Four links a year need a plain bearing where they swing on a robot's hip tubes. The tube is stainless steel, 19.95 mm in diameter; the link is a 5 mm aluminium plate, with a 24 mm bore in a round eye of 34 mm. A separate ring, 36 mm across and 2.5 mm thick with a 24 mm bore, will be pressed on from the far side to close the joint. The link rocks through up to 60° and carries about 100 N at the end of its swing, indoors, without seals and with only a drop of oil.

A 5 mm plate alone would rock on the tube, so the bush is longer than its link. A 2.5 mm flange lies on one side, and a 7.5 mm sleeve passes through the plate and carries the ring on the other. That makes 10 mm overall, of which 9.2 mm bears between the 0.4 mm chamfers at the bore's mouths. The pressure is 100 N / (20 × 9.2 mm) = 0.54 MPa, which is light for oiled bronze.

The flange is 36 mm across, like the ring, so the two cover the 34 mm eye and hold the link between them.

The sleeve is turned to 24.05 mm for a firm press fit. Pressing it in closes the bore, so I make that 20.05 mm to keep running play on the 19.95 mm tube. Seat and bore are cut in one chucking, which keeps them concentric. Phosphor bronze runs well on stainless steel, where bare aluminium would gall.

The model, in CadQuery:

```python
"""Link bush."""

import cadquery as cq

HARD_PRESS = 0.05
LEAD_IN = 0.4
LINK_T = 5
LINK_BUSH_D, LINK_FLANGE_D, LINK_FLANGE_T = 24, 36, 2.5
HIP_TUBE = 20

bush = (
    cq.Workplane("XY")
    .circle(LINK_FLANGE_D / 2)
    .extrude(LINK_FLANGE_T)
    .faces(">Z")
    .workplane()
    .circle((LINK_BUSH_D + HARD_PRESS) / 2)
    .extrude(LINK_T + LINK_FLANGE_T)
    .faces(">Z")
    .workplane()
    .hole(HIP_TUBE + HARD_PRESS)  # the bore closes as it is pressed in
    # a chamfer on both ends and both mouths
    .faces("<Z or >Z")
    .edges()
    .chamfer(LEAD_IN)
)

result = bush
```
